This piece closes the hull of a brick-built bulldozer over its drive motors and carries the cab's floor.

Datum: the middle of the hull's rear half; x to the rear, y to the right, in mm. All studs are 4.9 x 1.8 mm on an 8 mm grid.

- Below: two walls, one stud wide, at y = -32 and 32, from x = -72 to 88. This piece takes their first 18 studs, up to x = 72.
- Below, between the walls: three-stud props on the motors, centred at (-12, -16), (28, 16) and (60, 8). The drive motors' gears can push the first two up with 15 N each.
- Above: further plates, and a row of bricks at the front, seat on nearly its whole top, 3.2 mm higher than the walls.
- Those plates have an opening of 8 x 24 mm at (20, 0), long side across. Motor plugs pass through it and through this piece.
- Dry indoor use; fitted by hand.
- 20,000 a year.

One plate across both walls holds the motors down without a joint in the middle. It measures 18 x 9 studs, 143.8 x 71.8 mm, and is 3.2 mm high.

The three studs at (20, 0) and at 8 mm on each side of it are left out, and an 8 x 24 mm window is cut there. The eight tubes round the window go too, since they would stand in it. That leaves 159 studs and 128 tubes. The props stand outside the window and keep their grip.

The two drive motors push the plate up against its joints to the walls, with 30 N together when the bulldozer turns on the spot. There are 18 studs on each side to share it, which makes 0.8 N per stud on average, and the plates above stiffen it.

It is moulded in ABS, open below, with a 1.2 mm roof and outer walls of about 1.5 mm. From the middle to a corner the plastic flows 80 mm, 67 times the roof's thickness, which ABS can fill. The window runs in the direction of pull, so the mould needs no slide.

The part in CadQuery (millimetres):

```python
"""Lower deck. Plate with a window in place of some studs."""

from math import dist, radians, tan
import cadquery as cq

U = 8
PLATE = 3.2
GAP = 0.2
STUD, STUD_H, SOCKET, TUBE = 4.9, 1.8, 4.86, 6.44
TUBE_BORE = 4.4  # under the standard 4.8, for a wall that fills
BEAM = U - GAP
WALL = (BEAM - SOCKET) / 2
ROOF = 1.2
DRAFT = 0.6
TAIL = 408
WINDOW_X, WINDOW_Y = 356, (-U, 0, U)  # the studs left out of the deck, where the plugs pass


def grid(n, m):
    return [(U * (i - (n - 1) / 2), U * (j - (m - 1) / 2)) for i in range(n) for j in range(m)]


n = 18
m = 9
length, width = n * U - GAP, m * U - GAP
depth = PLATE - ROOF
window = [(WINDOW_X - TAIL + 9 * U, y) for y in WINDOW_Y]

# A drafted shell that is open below
cavity = cq.Workplane("XY").rect(length - 2 * WALL, width - 2 * WALL).extrude(depth, taper=DRAFT)
deck = cq.Workplane("XY").rect(length, width).extrude(PLATE, taper=DRAFT).cut(cavity)

# Drafted tubes grip the studs; none stand around the window
spread = depth * tan(radians(DRAFT))
tube = (
    cq.Workplane("XZ")
    .polyline([
        (TUBE_BORE / 2, 0),
        (TUBE / 2, 0),
        (TUBE / 2 + spread, depth),
        (TUBE_BORE / 2 - spread, depth),
    ])
    .close()
    .revolve(360, (0, 0, 0), (0, 1, 0))
    .val()
)
tubes = (
    cq.Workplane("XY")
    .pushPoints([p for p in grid(n - 1, m - 1) if min(dist(p, cell) for cell in window) > U])
    .eachpoint(lambda loc: tube.moved(loc))
)
deck = deck.union(tubes)

studs = (
    cq.Workplane("XY", origin=(0, 0, PLATE))
    .pushPoints([p for p in grid(n, m) if p not in window])
    .circle(STUD / 2)
    .extrude(STUD_H)
)
deck = deck.union(studs)

opening = cq.Workplane("XY").center(window[1][0], window[1][1]).box(U, len(window) * U, 2 * U)
result = deck.cut(opening)
```
